One seal keeps the nitrogen in a small gas spring, on both the moving rod and the tube. The rod is 6 mm, polished; the tube's bore is 13 mm. Play can put the rod 0.11 mm off centre.

Take the inner face of the rod guide as zero. The seal rests on it; the guide's own bore is 6.12 mm. A loose spacer, 12.7 mm outside and 6.4 mm inside, closes the room at 4.6 mm. Gas comes from the spacer's side, at 39 bar cold and up to 61 bar at 80 °C. It must also work at -20 °C, in mineral oil, for 20,000 strokes of 60 mm.

A flat steel stiffening ring, 12.8 mm outside, 7.8 mm inside and 0.8 mm thick, belongs in the seal against the guide. The strut is filled from outside, along the rod, and has no valve: gas must get in past this seal but never out. 100,000 a year.

A seal that passes gas one way only is a U-ring with its open side to the pressure. NBR suits mineral oil and this temperature range. It is pressed and cured on the steel ring, which then sits flush in the heel.

The heel is 2 mm thick and clears rod and bore by 0.1 mm, so filling gas can pass behind it and lift the outer lip. Both lips are moulded 0.25 mm oversize, to 5.5 and 13.5 mm. That leaves bite when the rod is 0.11 mm off centre, and the gas in the hollow between the lips presses them harder. So far off, the rod just touches the heel on one side, and the heel has its 0.1 mm in the bore to give way.

The overall length of 4 mm leaves 0.6 mm of end play. The inner lip ends 0.5 mm short of the outer one. The spacer can therefore touch only the outer lip, and gas coming through its bore always reaches the hollow. The lips end blunt, so the mould can part there, away from the sealing edges.

The model, in CadQuery:

```python
"""Main seal. A U-ring as moulded, heel on z = 0; its lips are oversize on rod and bore."""

import cadquery as cq

TUBE_D = 15
WALL = 1
BORE = TUBE_D - 2 * WALL
ROD_D = 6
SEAL_L, HEEL_L, HEEL_GAP, SEAL_BITE, SEAL_LIP, LIP_DROP = 4, 2, 0.1, 0.25, 1.1, 0.5
INSERT_D, INSERT_BORE, INSERT_T = BORE - 2 * HEEL_GAP, 7.8, 0.8  # as wide as the heel, so the mould's wall centres it


def make_insert():
    """Stiffens the seal's heel."""
    return cq.Workplane("XY").circle(INSERT_D / 2).circle(INSERT_BORE / 2).extrude(INSERT_T)


inner, outer = ROD_D / 2, BORE / 2
middle, short, flat = (inner + outer) / 2, SEAL_L - LIP_DROP, 2 * SEAL_BITE
seal = (
    cq.Workplane("XZ")
    .polyline([
        (inner + HEEL_GAP, 0), (outer - HEEL_GAP, 0), (outer - HEEL_GAP, HEEL_L), (outer + SEAL_BITE, SEAL_L - flat),
        (outer, SEAL_L), (outer + SEAL_BITE - SEAL_LIP, SEAL_L), (middle + flat, HEEL_L), (middle - flat, HEEL_L),
        (inner - SEAL_BITE + SEAL_LIP, short), (inner, short), (inner - SEAL_BITE, short - flat), (inner + HEEL_GAP, HEEL_L),
    ])
    .close()
    .revolve(360, (0, 0, 0), (0, 1, 0))
    .edges("%CIRCLE")
    .filter(lambda e: abs(e.radius() - middle) < flat + 0.01)  # both corners of the groove's floor
    .fillet(flat)
    .cut(make_insert())
)

result = seal
```
